Each arm of a cargo drone starts with a fixed length that runs from the hub to a folding joint. Design that length.

Measure x from the inner end of the hub's clamp.

- Hub clamp: bore 40.1 mm, from x = 0 to 50. An M6 peg enters from above and another from below at x = 7.
- Joint sleeve: clamping bore 40.1 mm, from x = 274 to a stop at x = 325. A 3.2 mm blind rivet enters from each side, level with the axis, at x = 283.
- Load: a rotor lifts with 220 N at x = 866.
- Two 5 mm power leads and a 3 mm signal cable run inside, loosely twisted about an 11 mm radius.
- Outdoors, in rain.
- Low cost matters more than the last 100 g.
- 900 a year.

Bending where the tube leaves the hub clamp settles the section: 220 N × 816 mm = 180 N·m. A 40 mm tube with a 1.5 mm wall has a section modulus of 1683 mm³, so the stress is 107 MPa. 6061-T6 yields at about 270 MPa. A 1 mm wall would see 154 MPa and dent more easily under the clamps.

It is stock tube, sawn to 325 mm, drilled in a jig, deburred inside and out so that no edge cuts the cables, and painted. The ends are masked first, 50 mm at the hub and 51 mm at the joint: the bores leave only 0.05 mm a side, and a clamp slackens on paint. Carbon tube would be lighter, but it costs more for a small gain.

The 37 mm bore leaves the twisted cables room to move.

The two 6.2 mm peg holes are at top and bottom, where bending is greatest, but they lie 7 mm from the inner end. There the clamp has already taken up most of the moment. The 3.3 mm rivet holes are at the sides, on the neutral axis, so they hardly weaken the tube.

The part in build123d (millimetres):

```python
"""Inner tube. The brief's x is z here, from the same end; x is vertical and y runs from side to side."""

import math
from build123d import *

FOLD_R = 465
TUBE_D, TUBE_WALL = 40, 1.5
HUB_R = 184
SADDLE_L = 50
ROOT_R = HUB_R - SADDLE_L
ROOT_PEG_X = 7
ROOT_PEG_HOLE = 6.2
TUBE_STOP = 6
PEG_X = 48


def flat(edges):
    face = Face(Wire(edges))
    return face if face.normal_at().Z > 0 else -face


def outline(*corners):
    """A polygon through (x, y) or (x, y, corner radius)."""
    points, turns, edges = [Vector(c[:2]) for c in corners], [], []
    for i, p in enumerate(points):
        a, b = (points[i - 1] - p).normalized(), (points[(i + 1) % len(points)] - p).normalized()
        r, half = sum(corners[i][2:]), math.radians(a.get_angle(b)) / 2
        turns.append((p + a * r / math.tan(half), p + (a + b).normalized() * (r / math.sin(half) - r), p + b * r / math.tan(half)) if r else (p, p, p))
    for turn, after in zip(turns, turns[1:] + turns[:1]):
        if turn[0] != turn[2]:
            edges.append(Edge.make_three_point_arc(*turn))
        if (turn[2] - after[0]).length > 1e-5:
            edges.append(Edge.make_line(turn[2], after[0]))
    return flat(edges)


def turned(*profile, at=Location(), mode=Mode.ADD):
    """Revolves (radius, z) corners about z."""
    add(at * Solid.revolve(Plane.XZ * outline(*profile), 360, Axis.Z), mode=mode)


def holes(points, way, d, depth, lead=0):
    """Holes that start at the points and run along way, with a lead-in chamfer."""
    mouth = [(d / 2 + lead, 0), (d / 2, lead)] if lead else [(d / 2, 0)]
    cutter = Solid.revolve(Plane.XZ * outline((0, 0), *mouth, (d / 2, depth), (0, depth)), 360, Axis.Z)
    add([Plane(p, z_dir=way) * cutter for p in points], mode=Mode.SUBTRACT)


def tube(d, wall, length):
    turned((d / 2 - wall, 0), (d / 2, 0), (d / 2, length), (d / 2 - wall, length))


X = Vector(1, 0, 0)
Y = Vector(0, 1, 0)
INNER_TUBE_L = FOLD_R - TUBE_STOP - ROOT_R
INNER_PEG = FOLD_R - PEG_X - ROOT_R
PEG_HOLE = 3.3

with BuildPart() as part:
    tube(TUBE_D, TUBE_WALL, INNER_TUBE_L)
    holes([(0, TUBE_D, INNER_PEG)], -Y, PEG_HOLE, 2 * TUBE_D)
    holes([(TUBE_D, 0, ROOT_PEG_X)], -X, ROOT_PEG_HOLE, 2 * TUBE_D)

result = part.part
```
